- Closes a shaft's bearing bore in the side of an outdoor crawler and holds the bearing in.
- Datum: the machined face of a round boss, about 44 mm across, on an aluminium casting. The casting's top cuts the boss flat 20 mm above the shaft's axis. A lid lies on that top, its edge 0.5 mm behind the datum.
- The bore is 22 mm H7. The ball bearing (10 × 22 × 6 mm) slides in it, and its outer face lies 5.5 mm below the datum.
- The shaft ends flush with the bearing and turns, as does the inner ring.
- Axial load: up to 160 N outward through the outer ring.
- The bearing needs about 0.2 mm of end play.
- Rain and abrasive slurry hit the outside.
- 600 a year are needed.

The cap must push on the outer ring and touch nothing that turns. A 21.95 mm spigot reaches 5.3 mm into the bore and leaves the 0.2 mm of end play. An 18 mm recess inside it leaves only a narrow rim on the outer ring and keeps the metal clear of inner ring and shaft end.

The flange covers the whole 44 mm boss and is 3 mm thick. At the top it stands 2 mm over the boss's flat and clears the lid's edge by 0.5 mm. Three M3 countersunk screws sit on a 16 mm radius, about midway between the bore and the rim, so sealant has a land on both sides of them. One screw sits straight above the shaft, where the flat leaves the outer land 2.3 mm wide. At 160 N each carries some 53 N. Their heads lie flush, so slurry lodges only in their sockets, which are picked clean before the key goes in. A low raised disc, 24 mm across, finishes the outside.

I turn it from 6061 bar, drill the three holes and paint the outside only. The spigot and the flange's underside are masked: a coat of 0.05 mm would make the spigot 22.05 mm, too big for the bore.

CAD program (CadQuery, mm):

```python
"""Bearing cap. z = 0 lies on the body; the spigot stops the outer ring."""

import math
import cadquery as cq

CLEAR = {3: 3.4, 4: 4.5, 5: 5.5, 6: 6.6}  # clearance holes, medium
EDGE = 0.5  # lead-in chamfer of shafts and bores
SLIDE = 0.05  # play of a running or sliding fit, taken off the shaft
END_PLAY = 0.2
BEARING_6900 = (10, 22, 6)
CAP_D, CAP_T, CAP_BOSS_D, CAP_BOSS_T, CAP_Y, CAP_SCREW_R = 44, 3, 24, 1, 73.5, 16
CAP_HOLES = [(CAP_SCREW_R * math.cos(math.radians(a)), CAP_SCREW_R * math.sin(math.radians(a))) for a in (90, 210, 330)]
SHAFT_SHOULDER_Y = 62


def turned(points):
    """A turned piece: (radius, z) points in the XZ plane, revolved about Z."""
    return cq.Workplane("XZ").polyline(points).close().revolve(360, (0, 0, 0), (0, 1, 0))


CAP_SPIGOT = CAP_Y - SHAFT_SHOULDER_Y - BEARING_6900[2] - END_PLAY
CAP_RECESS_D, COUNTERSINK_3 = 18, 6.9

spigot = (BEARING_6900[1] - SLIDE) / 2
cap = turned([
    (0, -1),
    (CAP_RECESS_D / 2, -1),
    (CAP_RECESS_D / 2, -CAP_SPIGOT),
    (spigot - EDGE, -CAP_SPIGOT),
    (spigot, EDGE - CAP_SPIGOT),
    (spigot, 0),
    (CAP_D / 2, 0),
    (CAP_D / 2, CAP_T - EDGE),
    (CAP_D / 2 - EDGE, CAP_T),
    (CAP_BOSS_D / 2, CAP_T),
    (CAP_BOSS_D / 2 - CAP_BOSS_T, CAP_T + CAP_BOSS_T),
    (0, CAP_T + CAP_BOSS_T),
])
cap = (
    cap.copyWorkplane(cq.Workplane("XY", origin=(0, 0, CAP_T)))
    .pushPoints(CAP_HOLES)
    .cskHole(CLEAR[3], COUNTERSINK_3, 90)
)

result = cap
```
